This supply terminal serves an outer pole of a 250 A knife switch. Measure down from the shaft axis, out from the upright plane through it, and sideways from the contact plane.

- M10 lug or 25 mm bar: bolt 68.5 mm down, 29 mm out, with the pad offset 4 mm sideways. The lug needs a flat seat from 56 mm down. Cable pull: 427 N downward.
- A blade pair, set for a contact 3 mm thick, swings down to 45° and reaches 37 mm from the axis. At off its edge is 8.5 mm down; the open gap must be 8 mm or more.
- The housing wall holds the terminal between 31 and 44.5 mm down, in a flat pocket 2.85 mm deep.
- The other supply's terminal is its mirror image across the upright plane. Creepage between them: 12.5 mm.
- The arc chute's bare clips start 34 mm out, 8.5 mm either side of the contact plane; clearance 8 mm.
- Warm and damp; 60,000 a year.

The cable bolt lies 4 mm to the side of the contact, so this terminal is joggled. A progressive die pierces, trims and bends it from 3 mm copper, and it is then tinned. The joggle runs from 46 to 54 mm below the axis, with 3 mm inside radii. That keeps the copper flat both in the housing's pocket and under the lug.

The knife starts 18.5 mm down, 10 mm from the resting blade, and ends 30 mm out, which keeps it 8.1 mm from the chute metal. Its outer corner is bevelled by 7° on both faces to lead the blades on.

An ear on one side and a lobe on the other key the terminal into the wall, with the cable's pull between them. The pull acts 17.2 mm from the middle of the ear's flat and 8.7 mm from the middle of the lobe's, so the lobe takes 427 × 17.2 / 25.9 = 284 N. Its flat is only 1.3 mm long: 284 / (1.3 × 2.85) = 77 MPa on the moulding. The housing is BMC, which bears over 100 MPa in compression, so it holds. The ear's flat, 4.5 mm long, puts 11 MPa on it. The ear stops 8 mm from the upright plane, so the two supplies are 16 mm apart.

At the lobe's notch 19 × 3 = 57 mm² remains, or 4.4 A/mm².

CAD program (build123d, mm):

```python
"""Right hand terminal."""

from math import cos, radians, sin, tan
from build123d import *

BAR_W, BAR_T, BAR_HOLE, BAR_END, BAR_BEND = 25, 3, 11, 12.5, 3
TIP, BAR_PITCH, ROWS, JOGGLE_FROM, JOGGLE_TO = 81, 44, 58, 46, 54
KNIFE_GAP, KNIFE_IN, KNIFE_OUT, KNIFE_SWEEP = 18.5, 12, 30, 8  # the knives stand 8 clear of the chutes' clips and end plates
BEVEL, BEVEL_FROM, BEVEL_SKEW, BEVEL_W, BEVEL_L = 7, 13, 13, 4.5, 18.5  # the lead-in on both faces of each knife
KEY_IN, KEY_OUT, EAR_TIP, LOBE_TIP, LOBE_FROM, LOBE_TO, KEY_NOTCH = 34, 41.5, 8, 39.5, 35.5, 38.5, 35.5  # they key the bars in the walls
BODY = 89
PITCH = 40
HALF = BODY / 2
JOGGLE = BAR_PITCH - PITCH


def polar(r, angle):
    return r * cos(radians(angle)), r * sin(radians(angle))


def outline(corners, holes=()):
    """A sketch from corners (x, y, radius) and holes (x, y, diameter)."""
    with BuildSketch() as s:
        Polygon(*[c[:2] for c in corners], align=None)
        for x, y, r in corners:
            if r:
                fillet(s.vertices().sort_by_distance((x, y, 0))[0], r)
        for x, y, d in holes:
            with Locations((x, y)):
                Circle(d / 2, mode=Mode.SUBTRACT)
    return s.sketch


def bent(plan, path, t, r):
    """Sheet whose middle follows a path of points (y, z) with inside radius r, trimmed to its plan."""
    with BuildPart() as p:
        with BuildSketch(Plane.YZ):
            with BuildLine():
                FilletPolyline(path, radius=r + t / 2)
            trace(line_width=t)
        extrude(amount=BODY, both=True)
        extrude(plan, BODY, both=True, mode=Mode.INTERSECT)
    return p.part


ROW_IN, ROW_OUT = (ROWS - BAR_W) / 2, (ROWS + BAR_W) / 2
SUPPLY = [(x, -y, r) for x, y, r in [
    (ROW_OUT, TIP, 1), (ROW_OUT, HALF - 0.5, 1.2), (KEY_NOTCH, KEY_OUT + 0.5, 1.5), (KEY_NOTCH, LOBE_TO, 1.5), (LOBE_TIP, LOBE_TO, 1.2), (LOBE_TIP, LOBE_FROM, 1.2),
    (KNIFE_OUT, LOBE_FROM, KNIFE_SWEEP), (KNIFE_OUT, KNIFE_GAP, 2), (KNIFE_IN, KNIFE_GAP, 2),
    (KNIFE_IN, KEY_IN, 1.5), (EAR_TIP, KEY_IN, 1.5), (EAR_TIP, KEY_OUT, 1.5), (ROW_IN, KEY_OUT, 2.5), (ROW_IN, TIP, 1)]]
SUPPLY_HOLES = [(ROWS / 2, BAR_END - TIP, BAR_HOLE)]
SUPPLY_KNIVES = [(1, -1)]
BEVEL_EDGE = BAR_T / 2 - BEVEL_W * tan(radians(BEVEL))


def bevel_axes(sx, sy):
    """For the knife in one quadrant: where its bevels run out, the way along their creases, and the way down their slope."""
    c, s = polar(1, BEVEL_SKEW)
    return Vector(sx * BEVEL_FROM, sy * KNIFE_GAP), Vector(sx * c, sy * s), Vector(sx * s, -sy * c)


def bar_path(way, joggle):
    """From the knife to the tip of a terminal that leaves upward (1) or downward (-1)."""
    return [(way * KNIFE_GAP, 0), (way * JOGGLE_FROM, 0), (way * JOGGLE_TO, joggle), (way * TIP, joggle)]


bar = bent(outline(SUPPLY, SUPPLY_HOLES), bar_path(-1, JOGGLE), BAR_T, BAR_BEND)
knives = SUPPLY_KNIVES

with BuildPart() as p:
    add(bar)
    for start, along, down in [bevel_axes(*k) for k in knives]:
        with BuildSketch(Plane(start, x_dir=down, z_dir=along)):
            Polygon((0, BAR_T / 2), (BEVEL_W, BEVEL_EDGE), (BEVEL_W, BAR_T), align=None)
            mirror(about=Plane.XZ)
        extrude(amount=BEVEL_L, dir=along, mode=Mode.SUBTRACT)

result = p.part
```
